Eight of these hold a 128 g wafer down by its edge inside a shipping case, so we need 160,000 a year. Each one sits under the lid on a hard oblong post, 7.2 x 3.2 mm and 3.3 mm tall, and must pull off for service.

Take the post's axis at the lid's pad as origin, x outward, z up; the post's long side lies across x. With the case shut, the wafer's edge is at x 11 mm and its top at z -5.7 mm. Only its outer 3 mm may be touched. The lid's roof above the edge is at z -0.55 mm. Beyond the edge, the base has a notch 8 mm wide, from x 12 to 17 mm, with its floor at z -8.4 mm. Inward of x 12 mm that floor ramps up at 22 degrees, under the wafer's edge, and meets the wafer's seat at about x 8 mm.

Together the eight must hold the wafer against 3 g, about 0.5 N each on average. In a harder knock they must still stop it by its edge. Expect -40 to +60 °C.

Half a newton from a short finger calls for something soft, so this is injection-moulded TPU of 80 Shore A. A 95 A grade would press several times as hard.

An oval collar, 11 x 7 mm, grips the post through a hole 0.4 mm undersize each way; the oblong shape keeps the finger pointing outward. At 3.5 mm high it covers the post's tip and stays 2.2 mm above the wafer.

The finger is 6 mm wide, tapers to 1.2 mm and slopes down 25 degrees, so it meets the edge and not the face. Free, its underside at x 11 mm lies 1.5 mm below the wafer's top; that is the stroke that makes the force. Its rounded tip clears the notch floor by 0.4 mm, so it takes no set when the case is empty.

A buffer on the finger's back stops a few tenths of a millimetre short of the roof once the wafer is in. In a knock it lands there, before the wafer reaches the collar. The mould parts along the seat and the finger's back, which keeps flash off the contact face.

CAD program (build123d, mm):

```python
"""Cushion. The collar's seat lies on z = 0, and the finger points along x."""

from math import radians, tan
from build123d import *

DRAFT, BACK_DRAFT = 1, 2  # degrees, on the collar and on the buffer
MARK_DEPTH = 0.15  # ejector marks
WAFER_R, WAFER_T = 150, 0.775  # SEMI M1
POCKET_R = 151
SEAT_Z = 13.5
WELL_R = 95.5
WELL_Z = 7.5
BORDER_Z, DOME_Z = 19, 23.5
DOME_R, DISC_R = 154, 102
POST_R = 139
POST_L = 7.2
POST_W = 3.2
PAD_Z = 19.9
COLLAR_L, COLLAR_W, COLLAR_H, COLLAR_ROUND = 11, 7, 3.5, 0.8
COLLAR_GRIP = 0.4  # the collar is stretched over its post
FINGER_W, FINGER_REACH, FINGER_SLOPE, FINGER_TIP, FINGER_ROUND = 6, 13, 25, 1.2, 0.5
FINGER_MARK_D, FINGER_MARK_AT = 3.6, 0.4
STROKE = 1.5  # by which the wafer lifts the fingers
BUFFER_L, BUFFER_W, BUFFER_GAP = 2.5, 3.5, 0.4  # on the finger's back
WAFER_TOP = SEAT_Z - (POCKET_R - WAFER_R) * (SEAT_Z - WELL_Z) / (POCKET_R - WELL_R) + WAFER_T
ROOF_Z = BORDER_Z + (DOME_R - WAFER_R) * (DOME_Z - BORDER_Z) / (DOME_R - DISC_R)  # of the lid, over the wafer's edge


def rise(run, angle):
    return run * tan(radians(angle))


def facing_down(z, y=0):
    return Plane((0, y, z), x_dir=(1, 0, 0), z_dir=(0, 0, -1))


def finger_section():
    """Corners (x, z) of the tapered finger: root and tip below, then tip and root above."""
    touch = Vector(WAFER_R - POST_R, WAFER_TOP - STROKE - PAD_Z)
    root, tip = [Vector(x, touch.Y - rise(x - touch.X, FINGER_SLOPE)) for x in (COLLAR_W / 2 - 1, FINGER_REACH)]
    return root, tip, tip + Vector(0, FINGER_TIP).rotate(Axis.Z, -FINGER_SLOPE), Vector(COLLAR_W / 2, 0)


root, tip, tip_top, root_top = finger_section()
with BuildPart() as cushion:
    with BuildSketch():
        SlotOverall(COLLAR_L, COLLAR_W, rotation=90)
    extrude(amount=-COLLAR_H, taper=DRAFT)
    fillet(cushion.edges().group_by(Axis.Z)[0], COLLAR_ROUND)
    with BuildPart() as finger:
        with BuildSketch(Plane.XZ):
            Polygon(root, tip, tip_top, root_top, (root.X, 0), align=None)
        extrude(amount=FINGER_W / 2, both=True)
        fillet([e for e in finger.edges() if e.bounding_box().min.Z < tip.Y + 0.1], FINGER_ROUND)
    with BuildSketch():
        SlotOverall(POST_L - COLLAR_GRIP, POST_W - COLLAR_GRIP, rotation=90)
    extrude(amount=-COLLAR_H, mode=Mode.SUBTRACT)

    # Buffer: in a shock it lands on the lid and stops the wafer by its edge, clear of the collar
    with BuildPart():
        with BuildSketch(facing_down(ROOF_Z - STROKE - BUFFER_GAP - PAD_Z)):
            with Locations((WAFER_R - POST_R, 0)):
                RectangleRounded(BUFFER_L, BUFFER_W, FINGER_ROUND)
        extrude(amount=2 * COLLAR_H, taper=-BACK_DRAFT)
        split(bisect_by=Plane(Pos(tip_top.X, 0, tip_top.Y) * Rot(Y=FINGER_SLOPE)))

    # Ejector mark, short of where the wafer touches
    mark = root + (tip - root) * FINGER_MARK_AT
    with BuildSketch(Pos(mark.X, 0, mark.Y + MARK_DEPTH) * Rot(Y=FINGER_SLOPE)):
        Circle(FINGER_MARK_D / 2)
    extrude(amount=1, dir=(0, 0, -1), mode=Mode.SUBTRACT)

result = cushion.part
```
